- Running surface of a horizontal guide roller. Four such rollers keep each truck of a rail vehicle centred between its two rails.
- The rails' inner faces are 115 mm to each side of the track's middle. The roller's vertical axis is 77.5 mm from the middle.
- A truck needs 0.5 to 1.5 mm of side play in all.
- The aluminium hub's rim is 64 mm in diameter and 16 mm wide.
- Travel is at up to 3 m/s, with frequent light contact and rail joints to cross.
- Side load: about 190 N on one roller. It is half the force at which 105 kg, hanging 0.35 m under rails with a half track of 0.129 m, starts to lift a wheel.
- A wafer pod travels below, so wear dust and noise must stay low. Clean room, 20 to 25 °C, alcohol wipes.
- 2400 a year.

Play decides the outside diameter. From the roller's axis to the rail is 115 - 77.5 = 37.5 mm, so a 74 mm tyre leaves 0.5 mm on each side, 1 mm in all, in the middle of the permitted range.

Bare aluminium would rattle along the rail and shed metal. Polyurethane resists abrasion well and is soft enough to cross a joint quietly. It is moulded straight onto the hub, which bonds it over the full 16 mm width and needs no groove or clamping ring. On the 64 mm rim this gives a layer 5 mm thick.

The tread is a plain cylinder, since the rail's face is flat and parallel to the axis. Both outer edges have a 2 mm radius: a sharp edge would be the first to catch on a rail joint and tear. That still leaves 12 mm of straight tread.

The model, in CadQuery:

```python
"""Side roller tyre."""

import cadquery as cq

SIDE_ROLLER_D = 74
SIDE_HUB_D = 64
SIDE_ROLLER_W = 16


def make_tyre(hub, d, width):
    return (
        cq.Workplane("XY")
        .circle(d / 2)
        .extrude(width)
        .edges("%CIRCLE")
        .fillet(2)
        .faces(">Z")
        .workplane()
        .hole(hub)
    )


result = make_tyre(SIDE_HUB_D, SIDE_ROLLER_D, SIDE_ROLLER_W)
```
